Four photoresistors tell a solar tracker which way to turn. This board holds and connects them, behind a wooden tongue on the moving head. Coordinates are from the middle of the sensor group, y up.

- The tongue is 3 mm thick and 32 mm wide, and ends at y = 24 mm. It has windows 6.5 mm square at (±7.5, ±7) mm.
- Each photoresistor is 5.1 mm across, with 0.5 mm leads 3.4 mm apart in x.
- A wooden tenon, 3 mm wide and 8 mm high, comes through the tongue at the origin and must locate the board.
- Six wires (5 V, ground, four signals) push onto 0.64 mm square pins at 2.54 mm pitch, from above. A slot in the tongue at y = 20 mm, 24 x 3 mm, has room for pin tails.
- The board moves with the head, so keep it light. Dry rooms; 3,000 a year.

Aim depends on the sensors sitting evenly about the tenon, so the board takes its position from the tenon itself. A routed slot, 3.6 x 8.6 mm, leaves 0.3 mm all round for adhesive.

The board is 1.6 mm FR4, made and soldered by a board supplier. It is 26 x 36 mm with its middle 5 mm above the origin: narrower than the tongue, and 1 mm short of its top, so the wood protects the edges.

Eight holes of 0.8 mm take the photoresistor leads, each pair centred behind its window.

The six pin holes form a row at y = 20 mm, over the tongue's slot, so soldered tails do not hold the board off the wood. They are 1 mm, as a 0.64 mm square pin measures 0.9 mm across its corners. The row is 3 mm from the top edge, so right-angle pins can point upward.

Four fixed resistors turn the photoresistors' changing resistance into signal voltages. Without them, every signal would stay near 5 V, whatever the light. They are 1 kΩ surface-mount resistors, size 0805, one from each signal to ground, with each photoresistor between 5 V and its signal. A photoresistor at 1 kΩ then gives 2.5 V, and more light gives more. The board supplier solders them to the back, as the front lies against the wood. Each measures 2 x 1.25 mm, and two go on either side of the slot, where 11.2 mm is free to the board's edge. They need copper pads but no holes.

The part in FreeCAD (millimetres):

```python
"""Sensor board, bare. Its four 0805 resistors sit on copper pads on the back, without holes."""

import FreeCAD as App
import Part
from FreeCAD import Vector

T = 3
SLOT_Y = 74
CROSS_Y = 54
EYE_X = 7.5
EYE_Y = 7
VANE_TENON = 8
PCB_T = 1.6
PCB_R = 1
PITCH = 2.54
PIN_HOLE = 1
SENSOR_W, SENSOR_L, SENSOR_Y = 26, 36, 5  # width, height, and middle above the origin
SENSOR_SLOT = (T + 0.6, VANE_TENON + 0.6, 0.5)
SENSOR_HEADER = ((-2.5 * PITCH, SLOT_Y - CROSS_Y), 6)
LDR_PITCH = 3.4
LDR_HOLE = 0.8
SIDES = (-1, 1)
EYES = [(i * EYE_X, j * EYE_Y) for j in SIDES for i in SIDES]


def pins_of(*rows):
    return [(x + i * PITCH, y) for (x, y), ways in rows for i in range(ways)]


def rounded_plate(length, width, radius):
    plate = Part.makeBox(length, width, PCB_T, Vector(-length / 2, -width / 2, 0))
    uprights = [e for e in plate.Edges if e.BoundBox.ZLength > PCB_T / 2]
    return plate.makeFillet(radius, uprights)


def drills(points, diameter):
    return [Part.makeCylinder(diameter / 2, PCB_T + 2, Vector(x, y, -1)) for x, y in points]


leads = [(x + i * LDR_PITCH / 2, y) for x, y in EYES for i in SIDES]
board = rounded_plate(SENSOR_W, SENSOR_L, PCB_R).translated(Vector(0, SENSOR_Y, 0))
board = board.cut(drills(pins_of(SENSOR_HEADER), PIN_HOLE) + drills(leads, LDR_HOLE))
board = board.cut(rounded_plate(*SENSOR_SLOT))

result = board
Part.show(result)
```
